- Works under a boat's 2 mm plastic deck, behind a webbing carrying handle.
- Handle: two end caps, each with two M4 screws. Measured along the handle from its middle, the screws are at ±45 and ±58, all on one line.
- Worst pull: 800 N away from the deck, shared by both ends.
- The deck's flat band is about 59 mm wide at the narrowest handle.
- The screws are turned from above, with no access below once the deck is on.
- Rain and spray must not follow the threads into the hull.
- Salt air, up to 70 °C.
- 750 a year.

Four M4 screws alone would load a 2 mm deck at four small spots, so I spread the pull. One plate behind both end caps, 136 x 32 mm, brings 800 N down to 800 / 4,350 = 0.18 MPa on the plastic. Its width leaves room within the flat band.

Thickness follows from bending. If the deck bears evenly, the middle sees 400 N x (51.5 - 34) mm = 7,000 N mm. At 3 mm the section modulus is 32 x 3² / 6 = 48 mm³, so the stress is 146 MPa, about half of what 6061-T6 yields at. At 2 mm it would be 328 MPa and the plate would bend.

The four holes are 5.4 mm, for closed clinch nuts. These stay put when a screw is turned from above, and no thread opens into the hull. The plate is bonded all over to the underside of the deck with methacrylate: water in the screw holes can't creep out round its edge, and it stays up when the handle is off. The plate is laser cut with 6 mm corners and anodised.

The model, in CadQuery:

```python
"""Handle backing."""

import cadquery as cq

HANDLE_SCREWS = ((45, 0), (58, 0))
BLIND_NUTS = {4: (5.4, 7.9, 5.2), 5: (6.4, 8.7, 6)}  # closed self-clinching nuts, so that no thread leads water in: hole, flange, barrel
BACKING_R = 6
HANDLE_BACKING = (136, 32, 3)
SIDES = (1, -1)  # the handle's two ends, along X from its middle


def both_sides(points, about=(0, 0)):
    return [(about[0] + side * x, about[1] + y) for x, y in points for side in SIDES]


size = HANDLE_BACKING
holes = both_sides(HANDLE_SCREWS)
d = BLIND_NUTS[4][0]

result = (
    cq.Workplane("XY")
    .box(*size, centered=(True, True, False))
    .edges("|Z")
    .fillet(BACKING_R)
    .workplane(origin=(0, 0, 0))
    .pushPoints(holes)
    .circle(d / 2)
    .cutThruAll()
)
```
